- Joins two plates at the rear of a shredder's tail box, lower half, and shows when a shaft seal leaks into the dry gap between them.
- Datum: the bulkhead's outer face, at the shafts' height; x runs outward.
- The bulkhead reaches 255 mm to the rear of the machine's middle, and the cheek butts against its face.
- The end plate lies from x = 15 to x = 50 and reaches 243 mm to the rear; the cheek lies against its edge. Its outer face is milled after welding.
- The half box is 132 mm high and stands on a flat base, which forms the gap's floor. Leaked grease or liquid must come out there, in sight.
- Only the end plate is screwed to the base, so a lifting force on the bulkhead passes through the cheeks. A hook jammed at the rear gives up to 3,030 Nm / 0.105 m = 28.9 kN.
- Dust and hosing nearby.
- Yearly need: 120.

A 15 mm gap is too narrow for a welding torch, and that decides the shape of this piece.

- **Blank:** S235, 50 x 132 x 12 mm, laser cut. It covers the gap and the end plate's whole 35 mm edge, and ends flush with the bulkhead.
- **Welding order:** the cheek is first welded to the bulkhead from inside. Then the end plate goes in, and is welded from its outer face.
- **Bevel:** the outer end has a 45 degree bevel on the side toward the end plate. It is 4 mm deep once the face is milled. If this cheek took the whole jam force, the weld would see 28,900 / (132 x 4) = 55 MPa in direct shear. The lever of 48 mm from the bulkhead's face to the middle of the weld adds up to 28,900 x 48 / (4 x 132² / 6) = 119 MPa at the weld's ends. At right angles to each other, the two make 131 MPa, under the 208 MPa that a weld in S235 may carry.
- **Outlet:** a notch in the lower corner at the bulkhead, 15 mm wide and 30 mm high. It is as wide as the gap and starts at its floor, so nothing is held back behind a sill. Its inner corner has an 8 mm radius.

The model, in CadQuery:

```python
"""Outlet cheek. X counts from the middle of its length, 25 mm outside the bulkhead's outer face; Y points up from the shafts' height, and Z to the rear from the end plate's edge."""

import cadquery as cq

LOWER_H = 132
WALL_X = 320
END_FACE = 395
END_PLATE_T = 35
BULKHEAD_T = 25
CHEEK_T = 12
ROOM_L = END_FACE - END_PLATE_T - WALL_X - BULKHEAD_T
CHEEK_BEVEL = 4  # weld groove between a tail cheek and its end plate, as the facing leaves it; the weld fills it flush
OUTLET_H, OUTLET_R = 30, 8  # a tell-tale at the rear of the tail box: grease or liquid there shows that a seal is worn


def tail_cheek():
    """Its outer end lies toward +X, and is bevelled on the side of the end plate."""
    return (
        cq.Workplane("XY", origin=(0, -LOWER_H, 0))
        .box(ROOM_L + END_PLATE_T, LOWER_H, CHEEK_T, centered=(True, False, False))
        .faces(">X")
        .edges("<Z")
        .chamfer(CHEEK_BEVEL)
    )


def dirt_outlet():
    """A notch as wide as the dry gap, in the cheek's lower corner at the bulkhead."""
    return (
        cq.Workplane("XY", origin=(-(ROOM_L + END_PLATE_T) / 2, -LOWER_H, 0))
        .rect(2 * ROOM_L, 2 * OUTLET_H)
        .extrude(CHEEK_T)
        .edges("|Z")
        .fillet(OUTLET_R)
    )


result = tail_cheek().cut(dirt_outlet())
```
